Your part carries the ankle adapter of a prosthetic foot and passes its bolt's 20 kN straight down to a carbon leaf spring. Datum: the bolt's axis, z = 0 on the spring's top, toes toward −x.

- Adapter: flat face at z = 13, bearing to x = −26. Its ridge needs a keyway 3 wide, 1.5 deep and 47 long, at 7° to either side, for left and right feet. Twist is 50 N m.
- M10 bolt.
- Below: a 21.8 mm steel neck rises 2 mm above the spring and must not touch bottom. Two M5 screws at x = 25, y = ±7.5 rise 7.2 mm.
- A nylon keel, 52 wide but tapering behind the bolt to 18 at x = 57, with its top at z = 11.8, is moulded round the part and must lock to it. Near x = −22 the spring levers on this nylon with about 10 kN a step.
- Mould pins, 6 mm: (19, 11) and (−19, −11).

A stumble pushes up on the foot with 5 kN, 122 mm ahead of the bolt. Sweat gets in; a ply of glass on the spring's face keeps its wet carbon off your part. We build 5,000 a year.

Nothing that creeps may sit in the bolt's path, so this is one block from the adapter's face to the spring. I mill it from 7075-T6 flat bar in two set-ups and anodise it against sweat. In steel it would weigh nearly three times as much.

The face is a 59 mm round, clipped to 49.6 mm, and stands 1.2 mm above the nylon so that the adapter bears on metal alone. Two keyways cross in it, opened out where they merge.

Below, a hub stands on the spring from x = −17 back. Above it a shelf runs on to x = −28, 3.5 mm clear of the spring's level. Nylon fills that step, so the shelf backs it where the spring levers and the keel is locked on as well.

The counterbore is 22 mm wide and 3.5 deep, which leaves 1.5 mm over the neck. The M5 threads are 9 mm deep. The pin holes stop at 4 mm.

The part in FreeCAD (millimetres):

```python
"""Adapter seat. The plate is the leaf spring; its top, the brief's z = 0, lies at z = 44 here."""

import math
import FreeCAD as App
import Part
from FreeCAD import Vector

heel_height, build_height = 10, 47
seat_z = heel_height + build_height
plate_top = 44
plate_bore = 22
keel_nose, keel_shoulder, keel_tail = -73, 9, 57
keel_w, tail_w = 52, 18
keel_corners = (17, 50, 4)  # radii at the nose, the shoulder and the tail
pad_x, pad_d, pad_h, pad_inset = 3.5, 59, 1.2, 1.2  # the adapter seat's face, which stands proud of the keel
keel_top = seat_z - pad_h
deck_t = 3
deck_under = keel_top - deck_t
shelf_front, shelf_corner, shelf_under = -28, 3, 47.5
hub_front, hub_corner = -17, 16  # the part that stands on the plate
seat_rear, seat_rear_corner, rail_t = 31, 6, 4.5  # the keel's rails run along both its sides
toe_out, slot_l, slot_w, slot_depth = 7, 47, 3, 1.5  # keyways for the ridge of a single-bolt pyramid adapter
slot_open, notch_l, notch_w, notch_r = 31, 19, 4, 1.2
bolt_bore, lead_in, pad_chamfer = 10.5, 0.4, 0.3
pilot_depth = 3.5  # a counterbore as wide as the plate's bore takes the steel neck
dowel_circle, dowel_angle, dowel_d, dowel_depth = 44, 30, 6, 4  # two holes for the mould pins
dowel_spots = [(s * dowel_circle / 2 * math.cos(math.radians(dowel_angle)), s * dowel_circle / 2 * math.sin(math.radians(dowel_angle))) for s in (-1, 1)]
screw_x, screw_y = 25, 7.5
screw_spots = [(screw_x, -screw_y), (screw_x, screw_y)]
screw_d = 5
screw_pitch = 0.8
tap_depth, tap_drill_depth = 9, 10.5


def rounded_polygon(points, radii):
    """A face in XY with the given corners, each rounded to its radius."""
    points = [Vector(x, y, 0) for x, y in points]
    arcs = []
    for i, (p, r) in enumerate(zip(points, radii)):
        u = (points[i - 1] - p).normalize()
        v = (points[(i + 1) % len(points)] - p).normalize()
        half = u.getAngle(v) / 2
        t = r / math.tan(half)
        middle = p + (u + v).normalize() * (r / math.sin(half) - r)
        arcs.append((p + u * t, middle, p + v * t))
    edges = []
    for i, arc in enumerate(arcs):
        edges.append(Part.LineSegment(arcs[i - 1][2], arc[0]).toShape())
        edges.append(Part.Arc(*arc).toShape())
    return Part.Face(Part.Wire(edges))


def keel_plan(inset, front, rear, front_corner, rear_corner):
    """The keel's outline, moved in by inset and ended at front and rear: straight sides and a tapered tail."""
    taper = math.atan2((keel_w - tail_w) / 2, keel_tail - keel_shoulder)
    side = [
        (front, keel_w / 2 - inset),
        (keel_shoulder - inset * math.tan(taper / 2), keel_w / 2 - inset),
        (rear, keel_w / 2 - (rear - keel_shoulder) * math.tan(taper) - inset / math.cos(taper)),
    ]
    radii = [front_corner, keel_corners[1] - inset, rear_corner]
    return rounded_polygon([(x, -y) for x, y in side] + side[::-1], radii + radii[::-1])


def seat_plan(front, corner):
    """The adapter seat's outline between the keel's rails."""
    return keel_plan(rail_t, front, seat_rear, corner, seat_rear_corner)


def make_pad(z, height):
    """The face that the adapter stands on: a round, clipped by the keel's sides."""
    keel = keel_plan(pad_inset, keel_nose + pad_inset, keel_tail - pad_inset,
                     keel_corners[0] - pad_inset, keel_corners[2] - pad_inset)
    keel = keel.translated(Vector(0, 0, z)).extrude(Vector(0, 0, height))
    # The round's seam is turned to the side, where the keel clips it off
    disc = Part.makeCylinder(pad_d / 2, height, Vector(pad_x, 0, z))
    disc = disc.rotated(Vector(pad_x, 0, 0), Vector(0, 0, 1), 90)
    return disc.common(keel)


def seat_blank():
    """The adapter seat's outside: pad, shelf and hub."""
    shelf_plan = seat_plan(shelf_front, shelf_corner)
    shelf = shelf_plan.translated(Vector(0, 0, shelf_under)).extrude(Vector(0, 0, deck_under - shelf_under))
    # The keel's deck covers the shelf's corners, outside the round
    upper = shelf_plan.translated(Vector(0, 0, deck_under)).extrude(Vector(0, 0, deck_t))
    upper = upper.common(make_pad(deck_under, deck_t))
    pad = make_pad(keel_top, pad_h)
    hub = seat_plan(hub_front, hub_corner).translated(Vector(0, 0, plate_top))
    hub = hub.extrude(Vector(0, 0, shelf_under - plate_top))
    return shelf.fuse(upper).fuse(pad).fuse(hub).removeSplitter()


def make_slot(length, angle=0):
    """A keyway with round ends, at the given angle to the x axis."""
    r = slot_w / 2
    a = length / 2 - r
    wire = Part.Wire([
        Part.LineSegment(Vector(-a, -r, 0), Vector(a, -r, 0)).toShape(),
        Part.Arc(Vector(a, -r, 0), Vector(a + r, 0, 0), Vector(a, r, 0)).toShape(),
        Part.LineSegment(Vector(a, r, 0), Vector(-a, r, 0)).toShape(),
        Part.Arc(Vector(-a, r, 0), Vector(-a - r, 0, 0), Vector(-a, -r, 0)).toShape(),
    ])
    slot = Part.Face(wire).extrude(Vector(0, 0, slot_depth))
    slot = slot.rotated(Vector(0, 0, 0), Vector(0, 0, 1), angle)
    return slot.translated(Vector(0, 0, seat_z - slot_depth))


def make_adapter_seat():
    seat = seat_blank()
    seat = seat.makeChamfer(pad_chamfer, [e for e in seat.Edges if abs(e.CenterOfMass.z - seat_z) < 0.01])

    # The bolt's bore and the dowel holes
    holes = [(0, 0, bolt_bore / 2, seat_z - plate_top)]
    holes += [(x, y, dowel_d / 2, dowel_depth) for x, y in dowel_spots]
    for x, y, r, depth in holes:
        hole = Part.makeCylinder(r, depth, Vector(x, y, seat_z - depth))
        sink = Part.makeCone(r, r + lead_in, lead_in, Vector(x, y, seat_z - lead_in))
        seat = seat.cut(hole.fuse(sink))

    # Keyways for a left and a right foot, opened where they merge, and the cross notch
    notch = rounded_polygon(
        [(-notch_w / 2, -notch_l / 2), (notch_w / 2, -notch_l / 2), (notch_w / 2, notch_l / 2), (-notch_w / 2, notch_l / 2)],
        [notch_r] * 4,
    )
    notch = notch.translated(Vector(0, 0, seat_z - slot_depth)).extrude(Vector(0, 0, slot_depth))
    keyways = make_slot(slot_l, -toe_out).fuse(make_slot(slot_l, toe_out))
    keyways = keyways.fuse(make_slot(slot_open)).fuse(notch).removeSplitter()
    seat = seat.cut(keyways)

    # From below: the counterbore for the steel neck, and the tapped holes
    seat = seat.cut(Part.makeCylinder(plate_bore / 2, pilot_depth, Vector(0, 0, plate_top)))
    for x, y in screw_spots:
        seat = seat.cut(Part.makeCylinder(screw_d / 2, tap_depth, Vector(x, y, plate_top)))
        seat = seat.cut(Part.makeCylinder((screw_d - screw_pitch) / 2, tap_drill_depth, Vector(x, y, plate_top)))
    seat = seat.removeSplitter()
    rims = [e for e in seat.Edges if len(e.Vertexes) == 1 and abs(e.CenterOfMass.z - plate_top) < 0.01]
    return seat.makeChamfer(lead_in, rims)


result = make_adapter_seat()
Part.show(result)
```
